Two motors on the robot's turret get their power, at 220 V, and signals through a pair of metal-shelled 26-pole connectors in the wall of the turret, which is earthed. We need the part that holds the connectors and closes the opening.

Measure from the centre of the opening, which is 36 wide and 76 high with 11 mm corners. Round it is a milled land, 60 by 104, with M4 threads at ±20 across and ±43 up. Each connector has a 25.4 body, a flange 31 square with 3 mm corners and 3 thick, and four M3 screws on a 24.6 square. Its flange has to lie on the inner side, with the harness plug behind it. The connectors are fitted on the bench, and the whole set then goes in from outside.

The load is a hand pushing plugs home. The outside sees welding dust. Quantity: 400 a year.

This is a flat plate with holes, so it is laser-cut from DC01 sheet, tapped and powder-coated. The M3 threads are plugged for the coat, which would clog them. The inner face is masked and only greased. It lies bare on the milled land, which must be free of paint too, and so ties the panel and the connectors' shells to the turret's earth. With a coat all round they would have no sure way to earth, and a loose 220 V core could make them live.

The connectors sit one above the other at ±19. Their flanges then span 69 by 31 and pass through the 76 by 36 opening as the panel goes on. In the opening's 11 mm corners their own 3 mm corners pass 0.9 clear; sharp ones would catch by 0.3. Side by side they would not fit. The body holes are 25.7, which gives 0.3 of play.

The sheet is 3 thick because the M3 screws thread straight into it: 3 / 0.5 gives six turns, and no loose nuts are needed inside the turret. That is also stiff enough for a push on a plug.

The outline is 52 by 96 with 5 mm corners. It covers the opening by 8 at the sides and 10 at top and bottom, and stays within the milled land. Four 4.5 holes take the M4 screws.

The model, in build123d:

```python
"""Lead panel. The figures and the table FLATS also hold the robot's other flat pieces; only the entry "Lead panel" is built here."""

import math
from collections import namedtuple
from build123d import *

CLEAR = {3: 3.4, 4: 4.5, 5: 5.5, 6: 6.6, 8: 9, 10: 11, 12: 13.5, 14: 15.5}
GAUGE_PIN = 3
Round = namedtuple("Round", "u v r")
UNIT = {"X": Vector(1, 0, 0), "Y": Vector(0, 1, 0), "Z": Vector(0, 0, 1)}
CUT = Mode.SUBTRACT
CENTRE = [(0, 0)]


def spot(axis, u, v, h):
    return Vector({"X": (h, u, v), "Y": (u, h, v), "Z": (u, v, h)}[axis])


def polar(r, angle, at=(0, 0)):
    return at[0] + r * math.cos(math.radians(angle)), at[1] + r * math.sin(math.radians(angle))


def ring(d, count, start=0, at=(0, 0)):
    return [polar(d / 2, start + 360 * k / count, at) for k in range(count)]


def grid(us, vs):
    return [(u, v) for u in us for v in vs]


def rectangle(u0, u1, v0, v1, r=0):
    return [(u0, v0, r), (u1, v0, r), (u1, v1, r), (u0, v1, r)]


def octagon(size, corner):
    a, b = size / 2, size / 2 - corner
    return [(a, -b), (a, b), (b, a), (-b, a), (-a, b), (-a, -b), (-b, -a), (b, -a)]


def both_sides(half):
    """An outline that is symmetric about v = 0, from its upper half."""
    return [*half, *[Round(p.u, -p.v, p.r) if isinstance(p, Round) else (p[0], -p[1], *p[2:]) for p in half[::-1] if p[1]]]


def slot(a, b, width):
    return [Round(*a, width / 2), Round(*b, width / 2)]


def arcs(outline, inset=0):
    """Start, middle and end of the arc at each corner, with the outline drawn in by inset."""
    radii, sides, found = [p.r if isinstance(p, Round) else 0 for p in outline], [], []
    for p, q, a, b in zip(outline, outline[1:] + outline[:1], radii, radii[1:] + radii[:1]):
        normal = math.atan2(q[1] - p[1], q[0] - p[0]) - math.acos((a - b) / math.dist(p[:2], q[:2]))
        sides.append((normal, p[0] * math.cos(normal) + p[1] * math.sin(normal) + a - inset))
    for p, (a, da), (b, db) in zip(outline, sides[-1:] + sides, sides):
        turn = (b - a) % math.tau
        if isinstance(p, Round):
            r, (u, v) = p.r - inset, p[:2]
        else:
            way = 1 if turn < math.pi else -1
            r = way * max(p[2] - way * inset, 1) if len(p) > 2 and p[2] else 0
            u = ((da - r) * math.sin(b) - (db - r) * math.sin(a)) / math.sin(b - a)
            v = ((db - r) * math.cos(a) - (da - r) * math.cos(b)) / math.sin(b - a)
        turn -= math.tau * (r < 0)
        found.append([(u + r * math.cos(a + turn * f), v + r * math.sin(a + turn * f)) for f in (0, 0.5, 1)])
    return found


def sketch(axis, outline, h, inset=0):
    corners, edges = [[spot(axis, *p, h) for p in arc] for arc in arcs(outline, inset)], []
    for (a, middle, b), following in zip(corners, corners[1:] + corners[:1]):
        edges += [Edge.make_three_point_arc(a, middle, b)] if a != b else []
        edges += [Edge.make_line(b, following[0])] if b != following[0] else []
    return Face(Wire(edges))


def prism(axis, outline, start, end, mode=Mode.ADD, inset=0):
    extrude(sketch(axis, outline, start, inset), end - start, dir=UNIT[axis], mode=mode)


def rods(axis, points, d, start, end, mode=Mode.ADD):
    add([Solid.make_cylinder(d / 2, abs(end - start), Plane(spot(axis, *p, min(start, end)), z_dir=UNIT[axis])) for p in points], mode=mode)


Motor = namedtuple("Motor", "frame pilot circle screw flange body brake cap shaft shaft_length plugs")
MOTOR_400 = Motor(60, 50, 70, 5, 7, 84, 118, 140, 14, 30, [(30, 12, 42), (129, 12, 32)])
MOTOR_200 = Motor(60, 50, 70, 5, 7, 62, 94, 114, 14, 29, [(50, 12, 38), (102, 12, 38)])
MOTOR_100 = Motor(40, 30, 46, 4, 5, 82, 112, 130, 8, 25, [(70, 10, 30), (120, 10, 30)])
Cycloid = namedtuple("Cycloid", "flange_d flange body_d circle screw back front output_d output inner outer bolt tilt start grease jacks")
J2_REDUCER = Cycloid(190, 22, 160, 175, 8, 28, 44, 140, 51, 41.5, 48.5, 14, 16, 2, polar(53, -72), [-4])
BOLT_SPREAD = 35.5


def output_bolts(reducer, at=(0, 0)):
    return [polar(r, reducer.tilt + side + a, at) for side in (0, 180) for r, a in ((reducer.outer, -BOLT_SPREAD), (reducer.inner, 0), (reducer.outer, BOLT_SPREAD))]


Belt = namedtuple("Belt", "pitch teeth small large")
J4_BELT = Belt(5, 75, 36, 48)


def belt_span(belt):
    """Distance between the two pulleys' axes."""
    step, free = (belt.large - belt.small) * belt.pitch / math.tau, (belt.teeth - (belt.small + belt.large) / 2) * belt.pitch
    return (free + math.sqrt(free**2 - 8 * step**2)) / 4


J4_MOTOR_AT = (0, -belt_span(J4_BELT))
PLATE = 5
PLATE_TRAVEL = 2
J4_PLATE_EARS, J5_PLATE_EARS, J6_PLATE_EARS = [(-44, 28), (44, 28)], [(-49, 0), (49, 0)], [(-40, -6), (40, -6)]
J4_PLATE = [(-31, -30, 6), (31, -30, 6), (52, 18, 6), (52, 38, 6), (-52, 38, 6), (-52, 18, 6)]
J5_PLATE = both_sides([(57, 8, 5), (32, 30, 5), (-32, 30, 5), (-57, 8, 5)])
J6_PLATE = [(-48, -14, 4), (-22, -23, 4), (22, -23, 4), (48, -14, 4), (48, 2, 4), (20, 22, 4), (-20, 22, 4), (-48, 2, 4)]


def moved(points, by):
    return [(u + by[0], v + by[1]) for u, v in points]


BATTERY_PLAN = rectangle(-276, -203, -95, 95, 3)
BATTERY_LID_SCREWS = grid((-269, -210), (-88, 88))
CONNECTOR_PLATE, PANEL_SHEET, CONNECTOR_PLATE_SCREWS = rectangle(-106, 106, 8, 125, 5), 4, grid((-99, 0, 99), (15, 118))
COVER = 2  # flat steel covers
STOP_X = -169
STOP_THICK = 20
STOP_HALF = 45
STOP_FINGER = 12
STOP_ENDS = (STOP_THICK / 2 - STOP_HALF, STOP_HALF - STOP_THICK / 2)
STOP_PAD = rectangle(STOP_X - 9, STOP_X + 9, -11, 0, 1)
STOP_PAD_THICK = 6
WELL_PLUG_THICK = 10
TURRET_TOP = 308
SIDE_BOX = [(-127, 177, 4), (43, 177, 6), (116, 238, 6), (116, 282, 6), (47, TURRET_TOP + 1, 6), (-67, TURRET_TOP + 1, 4), (-90, 283, 3), (-127, 283, 4)]
TOP_COVER = [(-167, -135, 2), (-72, -135, 2), (-72, -58, 2), (34, -58, 2), (34, 25, 2), (-80, 25, 2), (-167, 2, 2)]
TOP_COVER_SCREWS = [(-160, -96), (-160, -12), (-79, -126), (-36, -51), (-60, 19)]
HARNESS_EXIT, HARNESS_EXIT_D = (2, -10), 35
SIDE_COVER_SCREWS = [(-120, 184), (-120, 276), (10, 302), (109, 241), (39, 184)]
SIDE_COVER_HOLES, VENT_AT = [(52, 285), (90, 268)], (-27, 286)
GROMMET_SIZE = (56, 48, 3)
LEAD_PANEL = (26, 48)
LEAD_PANEL_SHEET = 3
LEAD_PANEL_SCREWS, LEAD_SOCKETS_AT = grid((-20, 20), (-43, 43)), grid([0], (-19, 19))
WASHER_PLATE_T, WASHER_PLATE_W = 3, 26
BARREL_R = (76, 81)
BRACKET_SEAT = -121
ELBOW_SHEET = 3
GLAND_PAD = 62
GLAND_PLATE_T = 3
GLAND_PLATE_SCREWS = grid((-24, 24), (-24, 24))
FAR_COVER_SCREWS, NEAR_COVER_SCREWS = ([polar(70, 90 + side * a) for a in (15, 58, 95)] for side in (-1, 1))
TAB = (18, 14, 2)
TAB_SCREW = (-2, 0)
J6_MODULE = 1
J6_PINION_TEETH = 21
J6_WHEEL_TEETH = 64
J6_SHAFT_AT = (-J6_MODULE * (J6_PINION_TEETH + J6_WHEEL_TEETH) / 2, 0)
KEEPER_SCREWS, KEEPER_SHEET = [polar(43, 180 + a) for a in (-20, 20)], 1.5
KEEPER = [Round(*KEEPER_SCREWS[0], 4.3), (-45.4, 10.6), Round(*J6_SHAFT_AT, 10.5), (-45.4, -10.6), Round(*KEEPER_SCREWS[1], 4.3), Round(*J6_SHAFT_AT, 10.5)]
Flat = namedtuple("Flat", "outline thick holes windows threads", defaults=[(), (), ()])  # holes, threads: (points, diameter)
POWER_SOCKET_AT, SIGNAL_SOCKET_AT, GAS_INLET_AT, GREASE_OUTLET_AT = (0, 86), (-55, 42), (28, 40), (62, 40)
POWER_SOCKET_SCREWS = grid((-65, 65), (-16, 16))
Socket = namedtuple("Socket", "d flange screws length")
SIGNAL_SOCKET, TRUNK_SOCKET = Socket(28.6, 33.3, grid((-13.5, 13.5), (-13.5, 13.5)), 18), Socket(25.4, 31, grid((-12.3, 12.3), (-12.3, 12.3)), 46)
TRUNK_SOCKETS_AT, EARTH_GROMMET_AT, EARTH_GROMMET_D = [(42, 12), (36, -27)], (12, -30), 12
COVER_FOOT, COLLAR_THICK = BRACKET_SEAT + 0.5, 10
REAR_COVER, COVER_SEAM, J4_MOTOR_WINDOW = [Round(0, 0, BARREL_R[0]), (-52, COVER_FOOT, 3), (52, COVER_FOOT, 3)], 0.4, rectangle(-33, 33, -114.5, -49, 3)
BOARD_AT = (-238.5, 0)
BOARD_SCREWS = grid((-17, 17), (-64, 64))
WELL_PLUG_HALF = STOP_THICK / 2 + 1
FITTING_D = 14
GLAND_D = 32
TORCH_GROMMET_D = 36
VENT_D = 12
VIA, CLINCH_D = 0.3, 4.2  # play of a bulkhead in its hole; shank of the self-clinching M3 nuts and standoffs


def plate_slots(ears, way, size):
    return [slot(polar(-PLATE_TRAVEL, way, p), polar(PLATE_TRAVEL, way, p), CLEAR[size]) for p in ears]


def motor_holes(motor):
    return ring(motor.circle, 4, 45), motor.screw


FLATS = {
    "Connector plate": Flat(CONNECTOR_PLATE, PANEL_SHEET, [(CONNECTOR_PLATE_SCREWS, CLEAR[4]), ([SIGNAL_SOCKET_AT], SIGNAL_SOCKET.d + VIA), ([GAS_INLET_AT, GREASE_OUTLET_AT], FITTING_D + VIA)],
                            [rectangle(-56, 56, POWER_SOCKET_AT[1] - 18, POWER_SOCKET_AT[1] + 18, 3)], [(moved(POWER_SOCKET_SCREWS, POWER_SOCKET_AT), 4), (moved(SIGNAL_SOCKET.screws, SIGNAL_SOCKET_AT), 3)]),
    "Battery lid": Flat(BATTERY_PLAN, COVER, [(BATTERY_LID_SCREWS, CLEAR[4]), (moved(BOARD_SCREWS, BOARD_AT), CLINCH_D)]),
    "Side cover": Flat(SIDE_BOX, COVER, [(SIDE_COVER_SCREWS, CLEAR[4]), (SIDE_COVER_HOLES, 4), ([VENT_AT], VENT_D)]),
    "Top cover": Flat(TOP_COVER, COVER, [(TOP_COVER_SCREWS, CLEAR[4]), ([HARNESS_EXIT], HARNESS_EXIT_D)]),
    "Washer plate": Flat([Round(*p, WASHER_PLATE_W / 2) for p in output_bolts(J2_REDUCER._replace(tilt=0))[0:3:2]] + [Round(J2_REDUCER.inner - 6, 0, WASHER_PLATE_W / 2 + 2)], WASHER_PLATE_T,
                         [(output_bolts(J2_REDUCER._replace(tilt=0))[:3], 14.5)]),
    "Gland plate": Flat(rectangle(-GLAND_PAD / 2, GLAND_PAD / 2, -GLAND_PAD / 2, GLAND_PAD / 2, 6), GLAND_PLATE_T + 1, [(GLAND_PLATE_SCREWS, CLEAR[4])], [], [(CENTRE, GLAND_D)]),
    "Elbow cover": Flat(REAR_COVER, ELBOW_SHEET, [(FAR_COVER_SCREWS, CLEAR[4]), (CENTRE, TORCH_GROMMET_D), ([EARTH_GROMMET_AT], EARTH_GROMMET_D), (TRUNK_SOCKETS_AT, TRUNK_SOCKET.d + VIA)],
                        [J4_MOTOR_WINDOW, rectangle(-90, COVER_SEAM / 2, -130, 90)], [([p for at in TRUNK_SOCKETS_AT for p in moved(TRUNK_SOCKET.screws, at)], 3)]),
    "Elbow hatch": Flat(REAR_COVER, ELBOW_SHEET, [(NEAR_COVER_SCREWS, CLEAR[4]), (CENTRE, TORCH_GROMMET_D)], [J4_MOTOR_WINDOW, rectangle(-COVER_SEAM / 2, 90, -130, 90)]),
    "Motor collar": Flat(rectangle(-39, 39, COVER_FOOT, -44, 4), COLLAR_THICK, [], [moved(octagon(0.97 * MOTOR_400.frame - 2, 0.28 * MOTOR_400.frame), J4_MOTOR_AT)]),
    "Stop pad": Flat(STOP_PAD, STOP_PAD_THICK),
    "Well plug": Flat([(STOP_FINGER, WELL_PLUG_HALF), (STOP_FINGER, -WELL_PLUG_HALF), Round(STOP_ENDS[1], 0, WELL_PLUG_HALF)], WELL_PLUG_THICK),
    "J4 motor plate": Flat(J4_PLATE, PLATE, [(CENTRE, MOTOR_400.pilot + VIA)], plate_slots(J4_PLATE_EARS, 90, 6), [motor_holes(MOTOR_400)]),
    "J5 motor plate": Flat(J5_PLATE, PLATE, [(CENTRE, MOTOR_200.pilot + VIA)], plate_slots(J5_PLATE_EARS, 0, 5), [motor_holes(MOTOR_200)]),
    "J6 motor plate": Flat(J6_PLATE, PLATE, [(CENTRE, MOTOR_100.pilot + VIA)], plate_slots(J6_PLATE_EARS, 0, 5), [motor_holes(MOTOR_100)]),
    "Zero tab": Flat(rectangle(-TAB[0] / 2, TAB[0] / 2, -TAB[1] / 2, TAB[1] / 2, 2), TAB[2]),
    "Notched tab": Flat(both_sides([(TAB[0] / 2, TAB[1] / 2, 2), (-TAB[0] / 2, TAB[1] / 2, 2), (-TAB[0] / 2, GAUGE_PIN / 2), (3 - TAB[0] / 2, GAUGE_PIN / 2)]), TAB[2], [([TAB_SCREW], CLEAR[3])]),
    "Lead panel": Flat(rectangle(-LEAD_PANEL[0], LEAD_PANEL[0], -LEAD_PANEL[1], LEAD_PANEL[1], 5), LEAD_PANEL_SHEET, [(LEAD_PANEL_SCREWS, CLEAR[4]), (LEAD_SOCKETS_AT, TRUNK_SOCKET.d + VIA)], [],
                       [([p for at in LEAD_SOCKETS_AT for p in moved(TRUNK_SOCKET.screws, at)], 3)]),
    "Slit grommet": Flat(rectangle(-GROMMET_SIZE[0] / 2, GROMMET_SIZE[0] / 2, -GROMMET_SIZE[1] / 2, GROMMET_SIZE[1] / 2, 10), GROMMET_SIZE[2], [],
                         [[polar(r, 45 * k + a) for k in range(8) for r, a in ((7, -7), (15, -2.5), (15, 2.5), (7, 7))]]),
    "Bearing keeper": Flat(KEEPER, KEEPER_SHEET, [([J6_SHAFT_AT], 15.5), (KEEPER_SCREWS, CLEAR[3])]),
}
name = "Lead panel"

flat = FLATS[name]
with BuildPart() as piece:
    prism("Z", flat.outline, 0, flat.thick)
    for window in flat.windows:
        prism("Z", window, 0, flat.thick, CUT)
    for points, d in [*flat.holes, *flat.threads]:
        rods("Z", points, d, 0, flat.thick, CUT)

result = piece.part
```
